- Empties two chambers: 200 l/s of nitrogen or more from above, 80 l/s from a side port at z 54 to 90 mm, down to 1e-7 mbar, against 3 mbar at the exhaust.
- Turns anticlockwise from above at 1,010 Hz, at up to 120 °C. z = 0 is the floor beneath it.
- Shaft: 11.53 mm seat from z 47 to 70, shim below, M6 thread in its end.
- Fixed bearing tower inside: 48 mm across, up to z 45.
- Rings around it: 114 mm bore, up to z 151.
- Three channelled drag rooms: floors at z 0, 6.9 and 15.1, each 3.2 mm high, 69 mm bore.
- Bladed stators, undersides at z 32 and 43 (68 mm bore, 2.5 high), 94 and 105 (36 mm, 3.3 high), 116 and 130 (36 mm, 5.2 high).
- Balanced in place through both inlets; drawn off for new bearings.
- Long-reach ball cutters start at 4 mm. 2,000 a year.

Separate wheels would each need a bore fit that holds at 1,010 Hz. I mill the rotor in one piece from 7075-T6 bar, on five axes.

It is 112 mm across, which leaves 1 mm inside the rings and gives 2π × 1,010 × 0.056 = 355 m/s at the tips. Four blade rows above the port stand at 23 to 42 degrees, three below at 16 to 30: steep for speed, flat for compression. Passages are cut at least 4.1 mm wide and at most 26 mm deep for the 4 mm cutter.

Three smooth discs, 104 by 2.5 mm, clear their floors by 0.3 mm and their roofs by 0.4 mm.

I estimate the highest stress at 219 MPa, still to be tested.

The 11.5 mm bore shrinks onto the seat by 0.03 mm. An M20 x 1 thread takes a puller. M3 balance holes lie in the top face and at z 63, within reach of the side port.

The model, in build123d:

```python
"""Rotor."""

from math import cos, radians, sin, tan
from build123d import *

EDGE = 0.5
PITCH = {3: 0.5, 4: 0.7, 5: 0.8, 6: 1, 8: 1.25, 16: 1}
TAP_DRILL = {3: 2.5, 4: 3.3, 5: 4.2, 6: 5, 8: 6.8, 16: 15}
TAP_DEPTH = {3: 7, 4: 9, 6: 10, 8: 12.5}
CHANNELS = ((0.8, 1), (1.2, 1.5), (2, 2.5))  # depth of the spirals under and over each disc
DISC_R = 52
DISC_T = 2.5
DRAG_WEB = 1.5
DRAG_GAP, GAP_OVER = 0.3, 0.4  # at rest; a running disc lifts
DISC_ROOM_H = DRAG_GAP + DISC_T + GAP_OVER
TOP_CHANNELS = [under for under, _ in CHANNELS[1:]] + [0]
DRAG_H = [DISC_ROOM_H + over + DRAG_WEB + top for (_, over), top in zip(CHANNELS, TOP_CHANNELS)]
DRAG_Z = [sum(DRAG_H[:i]) for i in range(len(DRAG_H) + 1)]
SHEET = 0.3
FIRST_PITCH, STAGE_PITCH, WINDOW_PITCH, UPPER_PITCH = 10, 11, 51, 14  # each ring and drag stator holds its height to 0.02
PITCHES = (FIRST_PITCH, STAGE_PITCH, WINDOW_PITCH, STAGE_PITCH, STAGE_PITCH, UPPER_PITCH)
SEATS = [DRAG_Z[-1] - SHEET + sum(PITCHES[:i + 1]) for i in range(len(PITCHES))]  # under each stator
TIP_R, BLADE_GAP, BLADE_LAND = 56, 0.8, 0.3
FLANK_CUT = 4.1  # every passage takes a ball mill of 4 with its shank, and is 26 deep at most
ROWS = [  # top, height, root radius, blades, angle, thickness
    (SEATS[0] - BLADE_GAP, 6, 40, 14, 16, 0.8),
    (SEATS[1] - BLADE_GAP, 6.6, 40, 18, 20, 0.8),
    (SEATS[1] + 11.1, 7.5, 34, 22, 30, 0.8),
    (SEATS[3] - BLADE_GAP, 5.8, 32, 16, 23, 0.8),
    (SEATS[4] - BLADE_GAP, 5.8, 32, 18, 26, 0.8),
    (SEATS[5] - BLADE_GAP, 6.8, 31, 22, 35, 1),
    (SEATS[5] + 15.4, 9, 30, 26, 42, 1),
]
LOWER_ROWS = 3  # under the side inlet
ROTOR_H = ROWS[-1][0]
BELL_R, BELL_BORE_R, ROOF_Z, ROOF_CORNER, HUB_R, WELL_R, WELL_Z = 33, 25.5, 47, 1.5, 17, 9.5, 71
PULLER_THREAD, PULLER_DEPTH = 20, 12  # M20 x 1 in the well's mouth
BALANCE_HOLES, BALANCE_R, BALANCE_Z, BALANCE_DEPTH = 8, 15.5, 63, 5  # two planes
ROTOR_BORE_R = 5.75
ROTOR_BELL = [
    (BELL_BORE_R, DRAG_GAP), (BELL_BORE_R, ROOF_Z - ROOF_CORNER), (BELL_BORE_R - ROOF_CORNER, ROOF_Z),
    (ROTOR_BORE_R + EDGE, ROOF_Z), (ROTOR_BORE_R, ROOF_Z + EDGE)]


def polar(r, angle, z=0):
    return Vector(r * cos(radians(angle)), r * sin(radians(angle)), z)


def facing(angle, r, z):
    """An upright plane that looks outward at a bearing; its y is up."""
    return Plane(polar(r, angle, z), x_dir=polar(1, angle + 90), z_dir=polar(1, angle))


def turned(section):
    with BuildPart() as body:
        with BuildSketch(Plane.XZ):
            Polygon(*section, align=None)
        revolve(axis=Axis.Z)
    return body.part


def ring(inner, outer, low, high):
    return turned([(inner, low), (outer, low), (outer, high), (inner, high)])


def tapped(d, depth=None, drilled=None):
    """A blind tapped hole below z = 0."""
    depth = depth or TAP_DEPTH[d]
    core, end = TAP_DRILL[d] / 2, drilled or depth + 2 * PITCH[d]
    return turned([(0, 0), (d / 2, 0), (d / 2, -depth), (core, -depth), (core, -end), (0, -end)])


def blade_row(height, root, count, angle, thick):
    """A disc about z = 0, parted into flat blades with round roots; their upper edges lead as the rotor turns anticlockwise."""
    slope = tan(radians(angle))
    edge = (height / 2 - BLADE_LAND) / slope + thick / 2 / sin(radians(angle))
    with BuildPart() as flank:  # the cut along the underside of the blade on +x, and the land of its edge
        with BuildSketch(Plane.XY.rotated((angle - 90, 0, 0))), Locations((root, thick / 2)):
            SlotOverall(TIP_R, FLANK_CUT, align=Align.MIN)
        extrude(amount=(height / 2 + thick + FLANK_CUT) / slope + 2, both=True)
        with Locations((root + FLANK_CUT / 2, edge, height / 2 - 1)):
            Box(TIP_R - root, 1.5, 2, align=Align.MIN)
    with BuildPart() as passage:
        add([flank.part, Rot(Z=360 / count) * Rot(X=180) * flank.part])
        Cylinder(TIP_R + 1, height + 0.2, mode=Mode.INTERSECT)
    with BuildPart() as row:
        add(ring(HUB_R if root < BELL_R else BELL_R, TIP_R, -height / 2, height / 2))
        with PolarLocations(0, count):
            add(passage.part, mode=Mode.SUBTRACT)
    return row.part


shoulder = ROWS[LOWER_ROWS - 1][0]
rows = [Pos(Z=top - height / 2) * blade_row(height, *blades) for top, height, *blades in ROWS]
balance_hole = tapped(3, BALANCE_DEPTH)
with BuildPart() as rotor:
    add(turned([*ROTOR_BELL, (ROTOR_BORE_R, WELL_Z), (WELL_R, WELL_Z), (WELL_R, ROTOR_H), (HUB_R, ROTOR_H),
                (HUB_R, shoulder), (BELL_R, shoulder), (BELL_R, DRAG_GAP)]))
    add(ring(0, PULLER_THREAD / 2, ROTOR_H - PULLER_DEPTH, ROTOR_H), mode=Mode.SUBTRACT)
    for z in DRAG_Z[:-1]:
        add(ring(BELL_BORE_R, DISC_R, z + DRAG_GAP, z + DRAG_GAP + DISC_T))
    add(rows)
    with Locations((0, 0, ROTOR_H)), PolarLocations(BALANCE_R, BALANCE_HOLES):
        add(balance_hole, mode=Mode.SUBTRACT)
    with PolarLocations(0, BALANCE_HOLES), Locations(facing(0, HUB_R, BALANCE_Z)):
        add(balance_hole, mode=Mode.SUBTRACT)

result = rotor.part
```
